The rear end of a hydraulic counterbalance hangs on a fixed pin through this eye, and swings about 27° as the robot's arm moves. All sizes are from the pin's axis. A sealed roller bearing, 62 mm across, sits in the eye; its outer ring is 35 mm wide and its inner ring 36 mm, clamped between two flat faces that the eye must not touch. The cylinder's end has an M24 x 2 stud, 26 mm long, whose shoulder lies 75 mm from the axis. The greatest pull, at 350 bar, is 52 kN along the cylinder. Plan for 600 a year in a dusty hall.

I mill this from a C45 block, 35 mm thick, as wide as the bearing's outer ring. That leaves 0.5 mm on each side to the faces that clamp the inner ring. The bore is 61.96 mm, a light press fit, with a 1 mm chamfer on the side where the bearing enters.

The disc is 130 mm across, so 34 mm of steel stands round the bearing: 52,000 / (2 x 34 x 35) = 22 N/mm². Its size also puts most of the thread inside the full disc, and only a short neck, 44 mm wide, runs out to the shoulder at 75 mm, blended with 12 mm radii. Beside the 24 mm thread the neck still has about 1,090 mm², or 48 N/mm².

The thread is 29 mm deep, 3 mm more than the stud, so the cylinder tightens on its shoulder and doesn't bottom. The drill's point ends about 2 mm short of the bearing's bore.

CAD program (CadQuery, mm):

```python
"""Cylinder eye. z is its pin's axis, and x points to its thread."""

import cadquery as cq

LEAD_IN = 1  # chamfer at the mouth of every seat
PIN_BEARING = (62, 36)
EYE_WIDTH = 35
BEARING_PRESS = 0.04
REAR_EYE = 130
EYE_NECK = 75
STUD = (24, 26)  # M24 x 2 on the cylinder's end: across, length
STUD_PITCH = 2

EYE_BORE = PIN_BEARING[0] - BEARING_PRESS


def eye_blank(across):
    neck = cq.Workplane("XY").box(EYE_NECK, 44, EYE_WIDTH, centered=(False, True, True))
    return (
        cq.Workplane("XY")
        .circle(across / 2)
        .extrude(EYE_WIDTH / 2, both=True)
        .union(neck)
        .edges("|Z")
        .edges("<X")  # where the neck meets the round
        .fillet(12)
    )


def eye_thread():
    """The tapped hole in the neck's end, with its core drilled deeper to a conical tip."""
    r, depth = STUD[0] / 2, STUD[1] + 3
    core, drilled = r - STUD_PITCH / 2, depth + 3 * STUD_PITCH
    return (
        cq.Workplane("XY")
        .polyline([
            (EYE_NECK + 0.5, 0),
            (EYE_NECK + 0.5, r),
            (EYE_NECK - depth, r),
            (EYE_NECK - depth, core),
            (EYE_NECK - drilled, core),
            (EYE_NECK - drilled - 0.6 * core, 0),
        ])
        .close()
        .revolve(360, (0, 0, 0), (1, 0, 0))
    )


across = REAR_EYE

result = (
    eye_blank(across)
    .faces(">Z")
    .workplane(origin=(0, 0, 0))
    .hole(EYE_BORE)
    .faces(">Z")
    .edges(cq.selectors.RadiusNthSelector(1))  # the bore, between the neck's fillets and the outside
    .chamfer(LEAD_IN)
    .cut(eye_thread())
)
```
